The fixed housing round the pan bearings of a drone's camera ball.

- Datum: its top face, held against a flat mount by four M3 screws on a 63 mm circle. Depths are measured downward.
- Two ball bearings, 37 mm outside and 7 mm wide, at depths 20 to 27 and 30 to 37. The 3 mm between their outer rings must be kept. The outer rings are bonded in.
- A motor stator, 52 mm outside and 8 mm long, at depth 10 to 18. It is put in from above and bonded.
- The turning shaft has a 44 mm flange whose top is at depth 38.6. Four M3 screws come up through it on a 36 mm circle, and their ends stand at depth 38.0.
- A thin rubber apron closes round the outside at depth 34. Its hole is 43.6 mm and should grip lightly.
- Load: 35 N sideways from the ball, 116 mm below the datum.
- Damp air below the apron. 60 a year.

Bearings and motor must share one axis, or the air gap closes on one side. Turning the housing from 6061-T6 bar gives that if all three bores are finished in one chucking, from above. The lower seat lies behind the rib, so it is cut with a back-boring bar through the rib's 34 mm hole.

The outside steps with its contents: a 44 mm neck round the bearings, a 58 mm barrel round the stator and a 70 x 5 mm flange with four M3 threads. Walls are about 3.5 and 3 mm. The neck stretches the apron's hole by 0.4 mm, which is the light grip asked for.

Inside, a 3 mm rib between the two 37.03 mm seats sets the bearings' spacing; one goes in from each end. The stator drops into a 52.05 mm bore and rests on a ledge; the bond keeps it from turning under the motor's torque. The lower end stops 1.1 mm above the shaft's flange and 0.5 mm above the ends of its screws, so nothing rubs. The surface is anodised.

CAD program (CadQuery, mm):

```python
"""Pan housing. z runs up from the ball's tilt axis; the top face, the datum, is at z = 116."""

import cadquery as cq

PAN_BEARING = (25, 37, 7)
RING_PLAY = 0.03
PAN_BEARINGS_Z = (79, 89)
PAN_MOTOR = (52, 37, 8)
PAN_MOTOR_Z = 98
PAN_TOP = 116
HOUSING_D, HOUSING_PCD = (44, 58, 70), 63


def pan_housing_profiles():
    """Outside and inside, each from the bottom up."""
    (neck, barrel, flange), seat, stator = (d / 2 for d in HOUSING_D), (PAN_BEARING[1] + RING_PLAY) / 2, PAN_MOTOR[0] / 2 + 0.025
    bottom, rib = PAN_BEARINGS_Z[0] - 0.5, (PAN_BEARINGS_Z[0] + PAN_BEARING[2], PAN_BEARINGS_Z[1])
    outside = [(neck - 0.5, bottom), (neck, bottom + 0.5), (neck, PAN_MOTOR_Z - 5), (barrel, PAN_MOTOR_Z - 5), (barrel, PAN_TOP - 5), (flange, PAN_TOP - 5), (flange, PAN_TOP)]
    inside = [(seat + 0.4, bottom), (seat, bottom + 0.4), (seat, rib[0]), (seat - 1.5, rib[0]), (seat - 1.5, rib[1]), (seat, rib[1]), (seat, PAN_MOTOR_Z - 2.4), (seat + 0.4, PAN_MOTOR_Z - 2),
              (stator - 2, PAN_MOTOR_Z - 2), (stator - 2, PAN_MOTOR_Z), (stator, PAN_MOTOR_Z), (stator, PAN_TOP - 0.5), (stator + 0.5, PAN_TOP)]
    return outside, inside


outside, inside = pan_housing_profiles()
result = (
    cq.Workplane("XZ")
    .polyline(outside + inside[::-1])
    .close()
    .revolve(360, (0, 0, 0), (0, 1, 0))
    .faces(">Z")
    .workplane(origin=(0, 0, PAN_TOP))
    .polarArray(HOUSING_PCD / 2, 45, 360, 4)
    .hole(3, 5)
)
```
